A folding beam hangs from two pivots by one post each, along which it can be lowered by 6 mm; 120 posts a year. Measured down from the pivot's axis, the post is held in a 65 mm bore that begins 19 mm above the axis and ends 49 mm below it, the beam's 55 mm guide bore runs from 74 to 277.5 mm, an M16 lock screw presses on the post at 175 mm, opposite a grease nipple, and under the guide come a thrust bearing of 50 mm bore, down to 291.5 mm, and an M48x2 nut with 42 mm of thread, which carries the beam. A 54 mm washer, held on the post's lower end by an M10 screw, stops the nut at the lowest setting. Each post takes half the drive's 3100 N·m in bending and an estimated 78 kN of pull, still to be tested, in a dusty hall with hand greasing.

The bending is greatest between the bore and the guide, so there must be no thread there. A plain 65 mm shank, 0.07 mm oversize, is shrunk into the bore, and an M20 thread in its top lets a screw draw it home.

Where the post steps down to 55 mm, 1550 N·m gives 95 MPa and 78 kN adds 33 MPa. A 2 mm radius eases that corner, and quenched and tempered 42CrMo4 has ample reserve. The step, 74 mm below the axis, is also the beam's upper stop.

A groove 48 mm across takes the lock screw, so its marks never score the sliding surface. It is 22 mm long, for a 16 mm screw and 6 mm of travel, and lies where about half the bending is left.

The M48x2 thread passes through the bearing's 50 mm bore. It runs 6 mm past the nut for the full adjustment, and an M10 thread in its end takes the screw of the washer that stops the nut there. All of this is round, so it is turned.

CAD program (build123d, mm):

```python
"""Beam post. Its plain shank is shrunk into the pivot's hub and takes the fold's torque; a screw draws it against the bore's floor. z = 0 is the shank's shoulder."""

from build123d import *

RIGHT = (1, 0, 0)
REAR = (0, 1, 0)
DOWN = (0, 0, -1)
UP = (0, 0, 1)
CUT = Mode.SUBTRACT
STANDING = (Align.CENTER, Align.CENTER, Align.MIN)
PITCH = {3: 0.5, 4: 0.7, 5: 0.8, 6: 1, 8: 1.25, 10: 1.5, 12: 1.75, 16: 2, 20: 2.5, 22: 1.5, 24: 2, 42: 2, 48: 2, 50: 1.5}
PIN_PRESS = 0.07
POST_D = 55
POST_THREAD = 48
POST_TOP = 930
SHANK_D = 65
SHANK_R = 2
POST_SCREW_D = 20
GUIDE_FOOT = 620
GUIDE_TOP = 837
LOCK_D = 16
LOCK_Z = 736
LOCK_FLAT = 24
BEAM_DROP = 6
NUT_THREAD = 42
THRUST_H = 14
NUT_Z = GUIDE_FOOT - 0.5
POST_FOOT, POST_END = NUT_Z + THRUST_H + 1, NUT_Z - NUT_THREAD - BEAM_DROP


def facing(at, way, across=None):
    """The place whose z points along way, and whose x points across."""
    way, across = Vector(way).normalized(), Vector(across or (REAR if abs(way[0]) == 1 else RIGHT))
    return Location(Plane(at, across - way * across.dot(way), way))


def pegs(points, way, d, length, mode=Mode.ADD):
    with Locations(*[facing(p, way) for p in points]):
        Cylinder(d / 2, length, align=STANDING, mode=mode)


def holes(points, way, d, depth):
    pegs(points, way, d, depth, CUT)


def tapped(points, way, d, depth):
    """Blind threads, the core hole two pitches deeper."""
    holes(points, way, d, depth)
    holes(points, way, round(d - PITCH[d], 1), depth + 2 * PITCH[d])


def thread_relief(d, shoulder, way):
    """DIN 76 undercut as part of a turned profile, from the shoulder toward the thread."""
    root, pitch = d - 1.5 * PITCH[d], PITCH[d]
    return [(root, shoulder, pitch / 2), (root, shoulder + way * 2 * pitch), (d, shoulder + way * 3.5 * pitch)]


def outline(corners):
    """A closed outline through (u, v) or (u, v, corner radius)."""
    points = [c[:2] for c in corners]
    if sum(a[0] * b[1] - a[1] * b[0] for a, b in zip(points, points[1:] + points[:1])) < 0:
        points.reverse()
    with BuildSketch() as sketch:
        Polygon(*points, align=None)
        for corner in corners:
            if len(corner) == 3:
                fillet(sketch.vertices().sort_by_distance((*corner[:2], 0))[0], corner[2])
    return sketch.sketch


def turned(profile, mode=Mode.ADD, place=Location()):
    """A profile of (diameter, z), or with a corner radius, turned about z."""
    revolve(place * (Plane.XZ * outline([(p[0] / 2, *p[1:]) for p in profile])), Axis.Z.located(place), mode=mode)


LOCK_GROOVE = (LOCK_Z - GUIDE_TOP - BEAM_DROP - LOCK_D / 2, LOCK_Z - GUIDE_TOP + LOCK_D / 2 + 0.25)  # round the post, for the lock screw and the grease

foot, top, shank_d = POST_FOOT - GUIDE_TOP, POST_TOP - GUIDE_TOP, SHANK_D + PIN_PRESS
end, d, (low, high) = POST_END - GUIDE_TOP, POST_D - 0.05, LOCK_GROOVE
with BuildPart() as part:
    turned([(0, end), (POST_THREAD - 3, end), (POST_THREAD, end + 1.5), *thread_relief(POST_THREAD, foot, -1)[::-1], (d - 2, foot), (d, foot + 1),
            (d, low), (2 * LOCK_FLAT, low), (2 * LOCK_FLAT, high), (d, high), (d, 0, SHANK_R), (shank_d, 0), (shank_d, top - 2), (SHANK_D - 2, top), (0, top)])
    tapped([(0, 0, end)], UP, 10, 22)
    tapped([(0, 0, top)], DOWN, POST_SCREW_D, 36)

result = part.part
```
